A 1,000 ml glass reagent bottle, 101 mm across, carries a hand-operated burette and needs a wider foot on the bench, which centres it and lets it be lifted out from above. The bottle stands on a ring of 41.5 mm radius and weighs about 2 kg when full with its burette; empty, the set has its centre of mass an estimated 235 mm above the bench, and it mustn't fall at 10° of tilt. A magnetic stirrer's edge comes to 94 mm from the bottle's axis, drips of ethanol, dilute acid and alkali are normal at 4 to 50 °C, and 3,000 are needed a year.

At 10° a centre of mass 235 mm up moves 235 x tan 10° = 41 mm sideways, which is the edge of the bottle's own ring. This foot touches the bench out to about 82 mm, and its 83 mm outer radius leaves 11 mm to the stirrer.

It is moulded in a hard TPE, about 40 Shore D and 50 MPa, so that floor, rim, stiff ribs and springy fins are one piece. Eight fins centre the bottle. A straight radial fin would be only 25 mm long and pushed end-on. These sweep round by 34°, are about 45 mm long and bend instead. Slits of 1.8 mm on both sides free them from the 3 mm floor, and a 4 mm radius blends each root into the rim. Near the floor their tips press the bottle's wall by about 0.25 mm, and at the top they just touch it.

The fins rise from 31 mm at the rim to about 36.5 mm at the bottle, to hold it higher up. But they are too soft to keep it upright in a tilted stand. Even in this TPE a fin gives 3 x 50 x 74 / 45³ = 0.12 N/mm, and all eight together about 0.5 N/mm against a sideways push. For each degree that the empty set of about 1 kg leans in the stand, its weight adds 10 N x 4 mm = 40 N mm, and the fins return only 0.3 N x 33 mm = 10 N mm. So with fins alone the bottle would stand at the brink of its own ring at 10°, and the wide foot wouldn't help it.

Eight straight ribs between the fins therefore stop it. They are 4 mm thick and 29 mm high, joined to floor and rim, and stand about 2 mm clear of the fins. Their tops end 1 mm from the bottle, 26 mm above the floor it stands on, and meet it after a lean of about 2°.

Then the floor gives a little. At a lean of 4° the weight acts 235 x tan 14° = 59 mm from the axis, 17 mm outside the bottle's ring, and puts 10 N x 17 / 40 = 4.3 N on the foot's edge, 40 mm from that ring. The 10 mm of floor between ring and rib, taken as 12 mm wide, bends by 4.3 x 10³ / (3 x 50 x 27) = 1.1 mm, which lets the rib's top back by 1.1 x 29 / 40 = 0.8 mm. With the gap that makes 1.8 mm, or 4° at 26 mm, so the bottle stops there, and 59 mm is well inside the foot's 82 mm. In a soft TPE of 10 MPa the floor would bend five times as far, and the ribs would give way. The tilted stand with the bottle in it has to be tested.

The model, in build123d:

```python
"""Stand."""

from math import cos, radians, sin
from build123d import *

CUT = Mode.SUBTRACT
STAND_R, STAND_H, STAND_WALL, STAND_FLOOR = 82.5, 32, 7, 3
FINS, FIN_T, FIN_SWEEP, FIN_START, FIN_BLEND = 8, 3, 34, 26, 4
RIB_T, RIB_H, RIB_GAP, RIB_START = 4, 29, 0.7, FIN_START + 4.5  # between a fin's root and the next one's tip; draft widens the gap to 1 mm at the top
BOTTLE_R = 50.5


def outline(*points, plane=Plane.XZ):
    """A closed sketch through (u, v), or (u, v, corner radius)."""
    with BuildSketch(plane) as sketch:
        Polygon(*[p[:2] for p in points], align=None)
        for u, v, *radius in points:
            if radius:
                fillet(sketch.vertices().sort_by_distance((u, v, 0))[0], radius[0])
    return sketch.sketch


def polar(r, angle):
    return r * cos(radians(angle)), r * sin(radians(angle))


inside = STAND_R - STAND_WALL
path = Edge.make_three_point_arc(polar(inside + 2, 0), polar(59, -11), polar(BOTTLE_R + FIN_T / 2 - 0.1, -FIN_SWEEP))
with BuildPart() as fin:
    with BuildSketch() as plan:
        SlotArc(Edge.make_circle(inside + 2.4, start_angle=-10, end_angle=6), 4)
        SlotArc(path, FIN_T + 0.4)
        fillet(plan.vertices().sort_by_distance((inside, -1, 0))[:2], FIN_BLEND)  # the root blends into the rim
    extrude(amount=STAND_H + 8, taper=0.6)
    split(bisect_by=Plane((inside, 0, STAND_H - 1), z_dir=(0.1, 0.08, 1)), keep=Keep.BOTTOM)  # it rises toward the bottle
    fillet(fin.faces().sort_by(Axis.Z)[-1].edges(), 0.9)
with BuildPart() as stand:
    with BuildSketch():
        Circle(inside + 1)
        with PolarLocations(0, FINS, FIN_START):
            SlotArc(path, FIN_T + 4, mode=CUT)  # slits in the floor let the fins flex
    extrude(amount=STAND_FLOOR)
    revolve(outline((inside - 0.5, 0), (STAND_R + 0.4, 0, 1), (STAND_R - 0.4, STAND_H, 3), (inside + 0.2, STAND_H, 2)), Axis.Z)
    with PolarLocations(0, FINS, FIN_START):
        add(fin.part)
    with BuildSketch():  # stiff ribs stop the bottle's lean in a tilted stand
        with PolarLocations(BOTTLE_R + RIB_GAP, FINS, RIB_START):
            Rectangle(inside + 1 - BOTTLE_R - RIB_GAP, RIB_T, align=(Align.MIN, Align.CENTER))
    extrude(amount=RIB_H, taper=0.6)

result = stand.part
```
